- Holds a small camera beside a robot's gripper, looking along the tool; 4,000 a year.
- Datum: tool flange face z = 0, positive toward the gripper; x points to the camera.
- It is gripped between the flange and the gripper's coupling, 75 mm across. A 31.5 mm spigot, four M6 screws on a 50 mm circle (45° to x) and a 6 mm pin at x = −25 pass through it.
- The M6 screws reach 9.5 mm behind the coupling, and need at least 6 mm in the flange.
- The camera's mounting face lies at x = 87 and faces inward. It has four M4 threads at y = ±5, z = −32 and −58.
- The wrist's body lies beyond z = −71 and turns past.
- The camera's plug stands behind it at x = 107.5, and reaches back to z = −109.
- Camera, lens and plug weigh 0.21 kg; allow shocks of 5 g.
- Coolant splash, and rough handling in rental.

The screws allow at most 3.5 mm between coupling and flange. I take 3 mm sheet, which leaves 6.5 mm of thread in use. One plate with a single bend reaches the camera, so it is laser-cut and bent from 5052-H32, which bends without cracking at a 4 mm inside radius. Anodising protects it from coolant.

The plate is 74 mm wide, about as wide as the coupling that grips it. A 5 g shock on 0.21 kg is 10 N, some 70 mm beyond the coupling's edge. That puts 0.7 N m on 111 mm³, or under 7 MPa, so the width is there for stiffness and knocks.

The shelf runs back to z = −69 and stops 2 mm short of the wrist's body. The camera's plug does not clear it: it reaches 38 mm into the wrist's path, so with this camera the last joint can't turn all round. No shape of bracket cures that, since the brief sets where camera and plug stand. I therefore ask the last joint's designer for a safety-rated limit in the controller: 180° of travel, in which the camera stays at least 90° round the tool's axis from the side where the next wrist joint lies. The wrist's body is 90 mm across, so the shelf then stays 84 − 45 = 39 mm clear of its side, and the shelf's edge can't shear a finger against it. The arm must not run with the camera on until that limit is set. The shelf's free corners have 8 mm radii. The centre hole is 31.8 mm and the screw and pin holes are 6.6 mm, so spigot and pin locate the gripper on the flange and not on the sheet.

CAD program (CadQuery, mm):

```python
"""Camera bracket. A plate under the gripper's coupling, bent back over the wrist as a shelf."""

import math
import cadquery as cq

CLEARANCE = {2: 2.4, 2.5: 2.7, 3: 3.4, 4: 4.5, 5: 5.5, 6: 6.6, 8: 8.5}
TOOL_RECESS_R = 15.75
TOOL_BOLT_R = 25
TOOL_BOLTS = 4
TOOL_BOLT = 6
BRACKET_T, BRACKET_W, BRACKET_RISE, BRACKET_SHELF, BRACKET_BEND, BRACKET_CORNER = 3, 74, 84, 72, 4, 8
BRACKET_HOLE_R = TOOL_RECESS_R + 0.15
CAMERA_SCREWS = [(y, z) for y in (-5, 5) for z in (-32, -58)]


def polar(r, angle):
    return r * math.cos(math.radians(angle)), r * math.sin(math.radians(angle))


def angles(count):
    """Evenly spaced, half a step to each side of +x."""
    return [(k + 0.5) * 360 / count for k in range(count)]


def circle_of(r, count):
    return [polar(r, a) for a in angles(count)]


top, back = BRACKET_RISE + BRACKET_T, BRACKET_T - BRACKET_SHELF
part = (
    cq.Workplane("XZ")
    .polyline([(0, 0), (BRACKET_RISE, 0), (BRACKET_RISE, back), (top, back), (top, BRACKET_T), (0, BRACKET_T)])
    .close()
    .extrude(BRACKET_W / 2, both=True)
    .edges(cq.selectors.NearestToPointSelector((BRACKET_RISE, 0, 0)))
    .fillet(BRACKET_BEND)
    .edges(cq.selectors.NearestToPointSelector((top, 0, BRACKET_T)))
    .fillet(BRACKET_BEND + BRACKET_T)
    .edges("|X")
    .edges("<Z")
    .fillet(BRACKET_CORNER)
)
part = part.union(cq.Workplane("XY").circle(BRACKET_W / 2).extrude(BRACKET_T))
part = part.cut(cq.Workplane("XY").circle(BRACKET_HOLE_R).extrude(BRACKET_T))
part = part.cut(
    cq.Workplane("XY")
    .pushPoints([*circle_of(TOOL_BOLT_R, TOOL_BOLTS), (-TOOL_BOLT_R, 0)])
    .circle(CLEARANCE[TOOL_BOLT] / 2)
    .extrude(BRACKET_T)
)
part = part.cut(
    cq.Workplane("YZ")
    .workplane(offset=BRACKET_RISE)
    .pushPoints(CAMERA_SCREWS)
    .circle(CLEARANCE[4] / 2)
    .extrude(BRACKET_T)
)

result = part
```
